- The driven pulley at a robot's elbow. A belt turns it, and it turns the forearm through a bearing's inner ring above it. z = 0 is the underside of the teeth.
- 25 teeth of 8 mm pitch, for a belt 30 mm wide.
- Inner ring: 55 mm bore, lower face at z 58. Eight M4 screws come down through it on a 65 mm circle and reach 8 mm below that face. The pulley must centre itself in the ring.
- The outer ring stands still, from 82 mm in diameter outward.
- A still spindle, 40 mm thick, runs through the middle.
- Loads: 65 N m peak, and up to 3.8 kN sideways from both belt spans (estimated).
- 40 a year, in a closed dry housing.

Teeth, spigot and bore have to run true together, so they are turned as one piece from 6061-T6 tube. The grooves are then milled.

The bore is 45 mm, 2.5 mm clear of the spindle all round. That leaves 5 mm of wall under the grooves. Where the grooves end, the belt's 3.8 kN acts 16 mm away and bends the wall with 61 N m, about 7 MPa. The torque adds under 4 MPa of shear.

The toothed part is 32 mm high, and a plain neck lifts the flange to the ring. The flange is 78 mm wide, 2 mm short of the outer ring on each side. It is 16 mm thick because each M4 thread and its drill point go 11.6 mm deep. A spigot 4 mm high and 54.95 mm wide centres the pulley in the ring.

The part in build123d (millimetres):

```python
"""Elbow pulley."""

import math
from build123d import *

PITCH = {2: 0.4, 3: 0.5, 4: 0.7, 5: 0.8, 6: 1.0, 8: 1.25}
FIT = 0.05  # a spigot is this much under its bore
LEAD_IN = 0.5
PITCH_LINE = {5: 0.57, 8: 0.69}
GROOVE = {5: (2.2, 1.6, 0.5), 8: (3.6, 2.6, 0.8)}  # pulley grooves for 5M and 8M toothed belts, by pitch: depth, root radius, tip radius
MOTOR_PITCH = 5
ARM_PITCH = 8
ARM_PULLEY_W = 32
LINK1_H = 124
LINK2_H = 102
LID_T = 10
ARM_TEETH = (50, 25)
ARM_PULLEY_Z = 42  # underside of the teeth above each link's underside
RING_BORE = 55
RING_T = 15
RING_PCDS = (65, 105)
RING_TOP = 1 - LID_T  # below a link's top
JOINT_D = 78
FACES = {"+Z": (0, 0, 1), "-Z": (0, 0, -1), "+Y": (0, 1, 0), "-Y": (0, -1, 0), "+X": (1, 0, 0), "-X": (-1, 0, 0)}
DOWNWARD = (Align.CENTER, Align.CENTER, Align.MAX)
CENTRE = [(0, 0)]


def on(face, at, spots=CENTRE):
    """Places on a face, z pointing out of it. Spots are (x, y), (x, z) or (y, z)."""
    point = {"Z": lambda u, v: (u, v, at), "Y": lambda u, v: (u, at, v), "X": lambda u, v: (at, u, v)}[face[1]]
    return [Location(Plane(point(*s), x_dir=(0, 1, 0) if face[1] == "X" else (1, 0, 0), z_dir=FACES[face])) for s in spots]


def polar(r, angle, centre=(0, 0)):
    return centre[0] + r * math.cos(math.radians(angle)), centre[1] + r * math.sin(math.radians(angle))


def circle_of(pcd, count, start=0, centre=(0, 0)):
    return [polar(pcd / 2, start + 360 * k / count, centre) for k in range(count)]


def level(z):
    return Plane.XY.offset(z)


def corners(sketch, spots):
    """The sketch's vertices nearest to the spots."""
    return [sketch.vertices().sort_by_distance(s)[0] for s in spots]


def bore(places, d, depth, lead=0):
    with Locations(*places):
        Cylinder(d / 2, depth, align=DOWNWARD, mode=Mode.SUBTRACT)
        if lead:
            Cone(d / 2, d / 2 + lead, lead, align=DOWNWARD, mode=Mode.SUBTRACT)


def tapped(places, size, depth):
    """A blind thread, drilled three pitches deeper."""
    bore(places, size, depth)
    bore(places, round(size - PITCH[size], 1), depth + 3 * PITCH[size])


def turned(profile, lead=LEAD_IN):
    """Revolves (diameter, z) corners about z, with a lead-in chamfer on every outside edge."""
    points = [(d / 2, z) for d, z in profile]
    sense = sum(a[0] * b[1] - b[0] * a[1] for a, b in zip(points, points[1:] + points[:1]))
    with BuildSketch() as section:
        Polygon(*(points if sense > 0 else points[::-1]), align=None)
        outside = [b for a, b, c in zip(points[-1:] + points, points, points[1:] + points[:1])
                   if b[0] and sense * ((b[0] - a[0]) * (c[1] - b[1]) - (b[1] - a[1]) * (c[0] - b[0])) > 0
                   and min(math.dist(a, b), math.dist(b, c)) > 2 * lead]
        if lead and outside:
            chamfer(corners(section, outside), lead)
    revolve(Plane.XZ * section.sketch, Axis.Z)


def tip_d(teeth, pitch=MOTOR_PITCH):
    return round(teeth * pitch / math.pi - 2 * PITCH_LINE[pitch], 2)


def third_corner(a, b, from_a, from_b):
    """The point at these distances from a and b, on the right of the way from a to b."""
    span = math.dist(a, b)
    return polar(from_a, math.degrees(math.atan2(b[1] - a[1], b[0] - a[0]) - math.acos((from_a ** 2 + span ** 2 - from_b ** 2) / (2 * from_a * span))), a)


def groove_centres(teeth, pitch):
    """Of a groove's root arc, which lies on +x, and of the arc that rounds the tooth's tip beside it."""
    (deep, root, tip), r = GROOVE[pitch], tip_d(teeth, pitch) / 2
    hollow = (r - deep + root, 0)
    return Vector(hollow), Vector(third_corner(hollow, (0, 0), root + tip, r - tip + 0.01))


def belt_grooves(teeth, z, width, pitch=MOTOR_PITCH):
    (_, root, tip), (hollow, crest) = GROOVE[pitch], groove_centres(teeth, pitch)
    flank, rim = hollow + (crest - hollow).normalized() * root, crest + crest.normalized() * tip
    with BuildSketch(level(z)) as section:
        with BuildLine():
            RadiusArc(hollow - (root, 0), flank, root)
            RadiusArc(flank, rim, -tip)
            Polyline(rim, rim + (1, 0), (rim.X + 1, 0))
            mirror(about=Plane.XZ)
        make_face()
    groove = extrude(section.sketch, width, dir=(0, 0, 1), mode=Mode.PRIVATE)
    with PolarLocations(0, teeth):
        add(groove, mode=Mode.SUBTRACT)


INNER_RING = circle_of(RING_PCDS[0], 8)
RING_UNDER_1, RING_UNDER_2 = (h + RING_TOP - RING_T - ARM_PULLEY_Z for h in (LINK1_H, LINK2_H))  # from a pulley's underside up to its ring

d, top = tip_d(ARM_TEETH[1], ARM_PITCH), RING_UNDER_1
with BuildPart() as pulley:
    turned([(45, 0), (d, 0), (d, top - 16), (JOINT_D, top - 16), (JOINT_D, top), (RING_BORE - FIT, top), (RING_BORE - FIT, top + 4), (45, top + 4)], 0.3)
    belt_grooves(ARM_TEETH[1], 0, ARM_PULLEY_W, ARM_PITCH)
    tapped(on("+Z", top, INNER_RING), 4, 9.5)

result = pulley.part
```
